The tip is the last piece that product touches before the bottle. It must come off for washing at 75 °C.

Measure down from the nozzle body's shoulder, which is 28 mm across. Below it the body has an M22 x 1 spigot 9 mm long. A flat silicone ring, 16 x 20 x 2.5, seals between the spigot's end and your part, squeezed to 2 mm. A plunger 7.8 mm across moves 30 mm on the same axis. Shut, it ends at 40, and its O-ring, made for an 8 mm bore, sits at 35. Lifted, the plunger ends at 10. The ring must seal again on every stroke without damage.

Pressure reaches 5.5 bar. Bottle necks start at 14 mm inside, and the tip may stand just above them. Cream, sauce and honey go through. 300 a year.

Salt and acid in sauces call for 316, turned from bar and polished.

The cup at the top screws on until it meets the body's shoulder. Its floor lies at 11, which leaves exactly 2 mm for the seal, so hand force can't crush it. A relief 2 mm wide lets the thread run out.

The spout is reamed to 8 mm and ends at 40, level with the shut plunger, so no product stays below it. The O-ring leaves the bore on every lift. A funnel from 12 to 8 mm, 3.5 deep, leads it back in. The funnel leans 30° to the axis, where an O-ring wants 15 to 20°, and a sharp edge between funnel and bore would wear the ring on every stroke. So this edge is rounded to a radius of 4 mm and polished: the ring, 8.5 mm across when free, first touches the rounding at 19°. The full bore starts at 15.6, so the ring seals over the last 19 mm of its way down.

Outside, the spout is 10 mm, slim against a 14 mm neck. The 1 mm wall, 0.96 at its top where the rounding runs into it, sees at most 0.55 · 4.04 / 0.96 = 2.3 MPa. Thread, funnel and bore are cut in one chucking, so the plunger meets the bore straight.

The part in build123d (millimetres):

```python
"""Nozzle tip."""

from build123d import *

NOZZLE_D = 28
TIP_D = 10
TIP_L = 40
SPOUT_BORE = 8
SPOUT_FUNNEL = (12, 3.5)
FUNNEL_R = 4  # between funnel and bore, polished for the O-ring
TIP_THREAD = (22, 1)
TIP_FLOOR = -11
CUT = Mode.SUBTRACT


def boss(d, z0, z1, mode=Mode.ADD):
    with Locations((0, 0, (z0 + z1) / 2)):
        Cylinder(d / 2, abs(z1 - z0), mode=mode)


def turn(*corners, mode=Mode.ADD):
    """Revolves an outline of (diameter, z) corners about z."""
    with BuildPart(mode=Mode.PRIVATE) as body:
        with BuildSketch(Plane.XZ):
            Polygon(*[(d / 2, z) for d, z in corners], align=None)
        revolve(axis=Axis.Z)
    add(body.part, mode=mode)


def inner_relief(size):
    """Diameter and width of the relief groove in which an inside thread ends."""
    return size[0] + 0.3, 2 * size[1]


thread, (groove, width) = TIP_THREAD[0], inner_relief(TIP_THREAD)
with BuildPart() as tip:
    turn((thread, 0), (NOZZLE_D, 0), (NOZZLE_D, -14), (NOZZLE_D - 2, -15), (TIP_D, -15), (TIP_D, -TIP_L), (SPOUT_BORE, -TIP_L),
         (SPOUT_BORE, TIP_FLOOR - SPOUT_FUNNEL[1]), (SPOUT_FUNNEL[0], TIP_FLOOR), (thread, TIP_FLOOR))
    boss(groove, TIP_FLOOR, TIP_FLOOR + width, CUT)
    fillet(tip.edges().filter_by(GeomType.CIRCLE).group_by(SortBy.RADIUS)[0].sort_by(Axis.Z)[-1], FUNNEL_R)  # the bore's upper edge

result = tip.part
```
